- A fixed axle for a roller that presses a rubber track onto the floor; 60 a year.
- It spans two parallel steel plates whose inner faces are 80 mm apart. Each plate is 9.5 mm thick and has an 11 mm hole on the axle's line.
- The roller is 78 mm wide and turns on two 6204 ball bearings (20 × 47 × 14 mm). Their outer faces lie 39 mm either side of the middle.
- The axle must hold the inner rings apart and must not turn.
- Worst load: the whole 470 kg machine on one roller as it crosses an edge, 4.6 kN.
- The assembled roller slides in between the plates from below, and must come out the same way for repair.
- Mud, grit and water.

Because the roller drops in from below with its axle already in it, nothing may stick out past the 80 mm gap. So the axle is 79.7 mm long, 0.15 mm short of the gap at each end, and an M10 screw through each plate pulls into a thread in its end. The screws draw the plates in against the axle, and the clamped ends stop it turning.

The 0.3 mm is there for fitting and repair: with no play at all, an 80 mm axle won't slide freely in or out of an 80 mm gap.

I turn it from C45 and zinc-plate it. The ends are 20 mm journals with a light press fit for the bearings. Between them a 25 mm middle, 50 mm long, gives each inner ring a shoulder. The journals run 0.85 mm past the bearings, which keeps the 78 mm roller clear of the plates.

Each end carries 2.3 kN at 8 mm from the plate. On a 20 mm journal with an M10 hole that makes 2,300 × 8 / 736 = 25 MPa. The bearing's bore sets the diameter, not strength.

The thread is 18 mm deep for a 25 mm screw.

The model, in CadQuery:

```python
"""Roller axle."""

import cadquery as cq

T10 = 9.53
LEAD = 0.5  # lead-in chamfer
SNUG = 0.012
BEAM_GAP = 80
ROLLER_W = 78

length = BEAM_GAP - 0.3  # play to slide in and out; the screws draw the plates in against it
width = ROLLER_W

# M10 x 25 screws through the end plates
d, pitch, core = 10, 1.5, 8.5
depth = 25 - T10 + 2 * pitch

pin = (
    cq.Workplane("XY")
    .cylinder(length, 10 + SNUG / 2)
    .faces("|Z")
    .chamfer(LEAD)
    .union(cq.Workplane("XY").cylinder(width - 28, 12.5))
)

# A blind tapped hole in each end, drilled two pitches deeper.
for end in (">Z", "<Z"):
    pin = pin.faces(end).workplane().cboreHole(core, d, depth, depth + 2 * pitch)

result = pin
```
